The rear wheel's steering stem turns in this housing. Datum is the faced underside of the chassis's lower deck, up positive. The lower deck runs from 0 to 19 mm and an upper deck from 162 to 182 mm; both are bored 88 mm in one line. The lower deck has four M10 threads on a 116 mm circle, and its faced area is 142 mm across. The stem runs in two taper roller bearings 32008 (40 × 68 × 19 mm), with a 50 × 72 × 8 mm lip seal outside each. The stem's flange rises to −25 mm; the tiller's hub spreads out above 201 mm. The wheel pushes up with at most 19 kN and is also shoved sideways at the floor. Wet, dirty, greased for life. 120 a year.

The wheel pushes upward, so the flange goes under the lower deck and bears against it. The four M10 screws mainly keep the housing from dropping. The flange is 140 mm across and 12 mm thick.

Above it the tube runs through both decks to 194 mm, so sideways loads go into two bores far apart. Its outside is 0.1 mm under 88 mm, to slide in.

Each end has a 72 mm seat for the seal, then one of 67.96 mm that grips the bearing's outer ring. Between them the bore is 60 mm, which leaves shoulders 149 mm apart for the rings to push against. The lower shoulder takes the wheel's load.

It is turned from S355 hollow bar. Both bearing seats are ground in one holding, because two seats out of line would load the rollers on their edges.

The model, in CadQuery:

```python
"""Head tube. z = 0 is the flange's lower face, 12 mm below the deck's faced underside; LOW_DECK_Z, HEAD_Z and HEAD_TOP are heights above the floor."""

import cadquery as cq

CLEAR = {3: 3.4, 4: 4.5, 5: 5.5, 6: 6.6, 8: 9, 10: 11, 12: 13.5, 16: 17.5, 20: 22, 30: 33}  # ISO 273 medium
LOW_DECK_Z = 365
STEM_SHOULDER = 50
TAPER = (40, 68, 19, 14.5)  # ISO 355 bearing 32008: bore, outside, width, outer ring's width
CUP_SEAT = TAPER[1] - 0.04
SEAL, CONE_SINK = (STEM_SHOULDER, 72, 8), 9.5  # DIN 3760 AS lip seal at each end of the head tube; the cones lie this far in
CUP_SINK = CONE_SINK + TAPER[2]
HEAD_TUBE, HEAD_BORE, HEAD_FLANGE, HEAD_FLANGE_T, HEAD_TOP = 88, 60, 140, 12, 560
HEAD_PLAY, SPOT_FACE = 0.1, (142, 1)  # both decks are bored in line, and the flange's seat faced, once the rear frame is welded
HEAD_Z = LOW_DECK_Z + SPOT_FACE[1] - HEAD_FLANGE_T
HEAD_CIRCLE = 116

r, b, seat, seal, top, f = (HEAD_TUBE - HEAD_PLAY) / 2, HEAD_BORE / 2, CUP_SEAT / 2, SEAL[1] / 2, HEAD_TOP - HEAD_Z, HEAD_FLANGE / 2
mouth = [(b, CUP_SINK), (seat, CUP_SINK), (seat, SEAL[2] + 1), (seat + 0.5, SEAL[2] + 0.5), (seal, SEAL[2] + 0.5), (seal, 1), (seal + 0.4, 0)]
part = (
    cq.Workplane("XZ")
    .polyline([*mouth, (f, 0), (f, HEAD_FLANGE_T), (r, HEAD_FLANGE_T), (r, top - 1), (r - 1, top), *[(x, top - z) for x, z in mouth[::-1]]])
    .close()
    .revolve(360, (0, 0, 0), (0, 1, 0))
)
holes = (
    cq.Workplane("XY")
    .polarArray(HEAD_CIRCLE / 2, 45, 360, 4)
    .circle(CLEAR[10] / 2)
    .extrude(HEAD_FLANGE_T)
)

result = part.cut(holes)
```
